A robot's connector box has a removable steel panel on the back. The joint must keep out dust and splashing water, also after the panel has been off for service.

Datum: the panel's centre, u across, v up.
- Panel: 640 × 332 mm, 5 mm thick.
- Box frame: the same outside, 8 mm thick, with an opening of 590 × 274 mm.
- Sixteen M5 screws: at u = ±310, ±186 and ±62 with v = ±155, and at u = ±310 with v = ±52.
- Both faces are coated sheet, flat to a few tenths of a millimetre.
- The screws lie outside the box's walls, and water must not creep in along them.
- 5 to 40 °C, with some oil mist.
- 400 a year.

The faces aren't machined, so the seal must take up a few tenths of a millimetre. A flat frame of soft closed-cell rubber 2 mm thick, squeezed by 0.4 mm or 20%, does that. It takes about 0.05 MPa, which on 49,200 mm² is 2.46 kN, or 154 N a screw. Solid rubber can only give way sideways, and in so wide and thin a strip it would take 10 MPa or more. That is 31 kN a screw, and an M5 of class 8.8 gives about 6 kN. The parts list still has the gasket in plain, solid EPDM, and must be changed to closed-cell before any is ordered. A cord would need a groove, which 5 mm and 8 mm plate cut by laser doesn't have.

The gasket fills the whole land between the opening and the edge, 25 mm wide at the ends and 29 mm along the top and bottom. Each screw passes through it inside a steel washer, so rubber closes round the washer and there is still a strip of it between washer and opening. The screws also hold the gasket in place while the panel goes on.

With 5.5 mm holes, which just clear the screws, nothing would stop them at 0.4 mm: each can pull with 6 kN where the rubber needs 154 N, and would crush it flat. So each of the sixteen holes holds a zinc-plated M6 washer, 12 mm across and 1.6 mm thick, on which the panel comes to rest. The holes are 11.5 mm, a little tight, so that the washers don't drop out when the panel is off. At least 9 mm of rubber remains between washer and opening. The washers must be added to the parts list, sixteen a robot.

The screws are at most 124 mm apart, which keeps the panel from bowing between them.

Closed-cell EPDM stands water and ageing well; it swells in oil, but here it meets only mist at its edge. One stroke of a steel-rule die cuts outline, opening and holes, and one piece has no corner joints to leak.

The model, in build123d:

```python
"""Panel gasket."""

import math
from collections import namedtuple
from functools import cache
from build123d import *

LEAD_IN = 0.5
BACK_CUT = 12  # width of the cut behind a flange
SEAL_LEAD = 1.2
PITCH = {3: 0.5, 4: 0.7, 5: 0.8, 6: 1, 8: 1.25, 10: 1.5, 12: 1.75, 16: 2, 20: 2.5}
FINE = 1.5  # pitch of plugs, glands and fittings
CLEAR = {3: 3.4, 4: 4.5, 5: 5.5, 6: 6.6, 8: 9, 10: 11, 12: 13.5, 16: 17.5, 20: 22}
BOX_SIZE = (640, 280, 180)
BOX_SHEET = 3


def on_x(x, way=1, y=0, z=0):
    return Plane((x, y, z), (0, 1, 0), (way, 0, 0))


def on_z(z, way=1, x=0, y=0):
    return Plane((x, y, z), (1, 0, 0), (0, 0, way))


def polar(radius, degrees):
    return radius * math.cos(math.radians(degrees)), radius * math.sin(math.radians(degrees))


def grid(long, wide, u=0, v=0):
    return [(u + a * long / 2, v + b * wide / 2) for a, b in ((-1, -1), (1, -1), (1, 1), (-1, 1))]


def oblong(long, wide, radius=0, u=0, v=0):
    return [(*corner, radius) for corner in grid(long, wide, u, v)]


def strokes(corners):
    """The lines (start, end) and arcs (start, middle, end) of a closed outline."""
    bends = []
    for before, here, after in zip(corners[-1:] + corners[:-1], corners, corners[1:] + corners[:1]):
        spot, radius = Vector(*here[:2]), here[2] if len(here) > 2 else 0
        back, on = (Vector(*before[:2]) - spot).normalized(), (Vector(*after[:2]) - spot).normalized()
        if radius:
            half = math.acos(back.dot(on)) / 2
            leg = radius / math.tan(half)
            bends.append((spot + back * leg, spot + (back + on).normalized() * (radius / math.sin(half) - radius), spot + on * leg))
        else:
            bends.append((spot,))
    out = []
    for bend, following in zip(bends, bends[1:] + bends[:1]):
        out += [bend] * (len(bend) == 3) + [(bend[-1], following[0])] * ((bend[-1] - following[0]).length > 1e-6)
    return out


def outline(corners, at=Plane.XY):
    edges = [(Edge.make_line if len(stroke) == 2 else Edge.make_three_point_arc)(*map(at.from_local_coords, stroke)) for stroke in strokes(corners)]
    return Face(Wire(edges))


def turned(profile, at=Plane.XY, mode=Mode.ADD):
    """Revolves a profile (radius, height) about the normal of at."""
    revolve(outline(profile, Plane(at.origin, at.x_dir, -at.y_dir)), Axis(at.origin, at.z_dir), mode=mode)


def ring(outside, inside, low, high, at=Plane.XY, mode=Mode.ADD):
    turned([(inside / 2, low), (outside / 2, low), (outside / 2, high), (inside / 2, high)], at, mode)


def prism(corners, low, high, at=Plane.XY, mode=Mode.ADD):
    extrude(outline(corners, at.offset(low)), high - low, dir=at.z_dir, mode=mode)


Feature = namedtuple("Feature", "kind name at spots size depth rough")


def tapped(name, at, spots, size, depth, pitch=None):
    return Feature("tap", name, at, spots, size, depth, size - (pitch or PITCH[size]))


def pilot_depth(kind, size, depth, rough):
    """How deep the drill goes ahead of a tap or reamer."""
    return depth + (3 * (size - rough) if kind == "tap" else 2)


def drill_point(across, angle=140):
    return across / 2 / math.tan(math.radians(angle / 2))


@cache
def cutter(kind, size, depth, rough):
    """What a feature takes away at one spot."""
    with BuildPart() as room:
        if kind == "pad":
            prism(oblong(*size), 0, depth + 2)
        elif kind in ("pocket", "gap"):
            prism(oblong(*size), -depth, 1)
        elif kind == "groove":
            for more, mode in ((rough, Mode.ADD), (-rough, Mode.SUBTRACT)):
                prism(oblong(size[0] + more, size[1] + more, size[2] + more / 2), -depth, 1, mode=mode)
        elif kind == "arc":
            radius, span = size
            with BuildSketch() as slot:
                SlotArc(Edge.make_three_point_arc(*(polar(radius, side * span / 2) for side in (-1, 0, 1))), rough)
            extrude(slot.sketch, depth, dir=(0, 0, -1))
        elif kind in ("face", "sink"):
            ring(size, 0, 0, depth + 2 * (kind == "face"))
        elif kind == "bore":
            turned([(0, -depth), (size / 2, -depth), (size / 2, -LEAD_IN), (size / 2 + LEAD_IN, 0), (0, 0)])
        elif kind == "spigot":
            turned([(size / 2, -depth), (rough / 2 + 1, -depth), (rough / 2 + 1, 0), (size / 2 - LEAD_IN, 0), (size / 2, -LEAD_IN)])
        elif kind == "lead":
            turned([(0, -depth), (size / 2, -depth), (size / 2 + SEAL_LEAD, 0), (0, 0)])
        elif kind == "back":
            ring(*(rough + 2, size) if rough > size else (size, 0), -depth - BACK_CUT, -depth)
        elif kind == "notch":
            prism([(0, -depth), (depth + 2, 2), (-depth - 2, 2)], -size / 2, size / 2, on_x(0))
            for end in (-size / 2, size / 2):
                revolve(outline([(0, -depth), (0, 2), (math.copysign(depth + 2, -end), 2)], on_x(end)), Axis((end, 0, 0), (0, 0, 1)), 180)
        elif kind == "drill":
            turned([(0, -depth - drill_point(size, rough)), (size / 2, -depth), (size / 2, 1), (0, 1)])
        else:
            core, deep = rough, pilot_depth(kind, size, depth, rough)
            turned([(0, -deep - drill_point(core)), (core / 2, -deep), (core / 2, -depth), (size / 2, -depth), (size / 2, 1), (0, 1)])
    return room.part.solid()


def machine(features):
    """Cuts the features into the piece that is being built."""
    rooms = [cutter(f.kind, f.size, f.depth, f.rough).moved(f.at.location * Pos(*spot)) for f in features for spot in f.spots]
    add(rooms, mode=Mode.SUBTRACT)


Slab = namedtuple("Slab", "outline thick holes windows features", defaults=[(), (), ()])


def slab(plate):
    with BuildSketch() as flat:
        add(outline(plate.outline))
        for across, spots in plate.holes:
            with Locations(*spots):
                Circle(across / 2, mode=Mode.SUBTRACT)
        for window in plate.windows:
            add(outline(window), mode=Mode.SUBTRACT)
    extrude(flat.sketch, plate.thick, dir=(0, 0, 1))
    if plate.features:
        machine(plate.features)


BOX_FLANGE = 26
BOX_END_AT = 295
PANEL_THICK = 5
GASKET_THICK = 2
STOP_HOLE = 11.5  # grips a washer 12 across and 1.6 thick, on which the panel comes to rest
EARTH_STUD = (-70, 100)
PANEL_SCREWS = grid(620, 310) + grid(372, 310) + grid(124, 310) + grid(620, 104)
Inlet = namedtuple("Inlet", "at screws window")  # bulkhead housings of sizes 24B and 16B, EN 175301-801
MOTOR_INLET, WRIST_INLET = Inlet((-200, -32), (130, 32), (108, 35)), Inlet((-200, 32), (103, 32), (82, 35))
INLETS = {"Motor connector": MOTOR_INLET, "Wrist connector": WRIST_INLET}
ROUND_INLETS, AIR_INLETS = ([(-230, v), (-170, v)] for v in (-95, 95))
PANEL_OUTLINE, BOX_MOUTH = oblong(BOX_SIZE[0], BOX_SIZE[1] + 2 * BOX_FLANGE, 5), oblong(2 * BOX_END_AT, BOX_SIZE[1] - 2 * BOX_SHEET, 5)
CONNECTOR_PANEL = Slab(PANEL_OUTLINE, PANEL_THICK, [(CLEAR[5], PANEL_SCREWS)], [oblong(*inlet.window, 2, *inlet.at) for inlet in INLETS.values()], features=[
    tapped(name, on_z(PANEL_THICK), spots, size, PANEL_THICK + 3, pitch) for name, spots, size, pitch in (
        *((name.lower(), grid(*inlet.screws, *inlet.at), 4, None) for name, inlet in INLETS.items()),
        ("round connectors", ROUND_INLETS, 20, FINE), ("air couplings", AIR_INLETS, 14, FINE), ("earth stud", [EARTH_STUD], 8, None))])
PANEL_GASKET = Slab(PANEL_OUTLINE, GASKET_THICK, [(STOP_HOLE, spots) for _, spots in CONNECTOR_PANEL.holes], [BOX_MOUTH])

with BuildPart() as piece:
    slab(PANEL_GASKET)

result = piece.part
```
